- Closes the service opening in the rear wall of a low electrical box under a welding machine, and lets the cooling air out.
- Opening: 830 × 116 mm with 5 mm corners, in 1.5 mm sheet. Datum: its centre.
- Flat wall round it: 155 mm high, and free to 440 mm at each side; on one side a cable gland begins there.
- A fan at the front blows in up to 135 m³/h. Most of it should be able to leave here without a strong draught.
- Behind it are 230 V terminals, so fingers and tools must stay out.
- Opened a few times a year by a fitter with a screwdriver.
- Grinding dust and spatter about; no rain. 30 a year.

A flat sheet is enough, because the wall behind supports its whole rim. It is laser-cut from 1.5 mm DC01, 860 × 146 mm, and so laps the opening by 15 mm all round and stays on the flat of the wall.

Six screws hold it, three along the top and three along the bottom, 410 mm apart. Hinges would save little on a door that is rarely opened.

For the air there are 72 upright slots, 70 × 2 mm, at 7 mm pitch. Together they open 100 cm², so even the fan's full flow leaves at 0.0375 / 0.0100 = 3.75 m/s, which is gentle. A width of 5 mm would keep fingers out, but a thin screwdriver would still pass and could reach the 230 V terminals; 2 mm stops even a 2.5 mm rod. The 5 mm bars between slots keep the sheet stiff.

The slots stay in the middle of the height, clear of the screws. The rim is chamfered on both sides and the slots on the outside, where hands touch them.

CAD program (CadQuery, mm):

```python
"""Box door."""

import cadquery as cq

CLEAR = {3: 3.4, 4: 4.5, 5: 5.5, 6: 6.6, 8: 9, 10: 11, 12: 13.5}  # ISO 273 medium
EDGE_BREAK = 0.3  # chamfer on the cut edges of plates that are too large to tumble

BOX_T = 1.5
DOOR_L = 860
DOOR_H = 146
DOOR_LAP = 15
VENT_L, VENT_W, VENT_PITCH, VENTS = 70, 2, 7, 72  # too narrow for a 2.5 rod: 230 V terminals lie behind

door = (
    cq.Workplane("XY")
    .box(DOOR_L, DOOR_H, BOX_T, centered=(True, True, False))
    .edges("|Z")
    .fillet(4)
    .faces("<Z")
    .edges()
    .chamfer(EDGE_BREAK)
    .faces(">Z")
    .workplane()
    .rarray(VENT_PITCH, 1, VENTS, 1)
    .slot2D(VENT_L, VENT_W, 90)
    .cutThruAll()
    .faces(">Z")
    .edges()
    .chamfer(EDGE_BREAK)
    .faces(">Z")
    .workplane()
    .rarray(410, DOOR_H - DOOR_LAP, 3, 2)
    .hole(CLEAR[4])
)

result = door
```
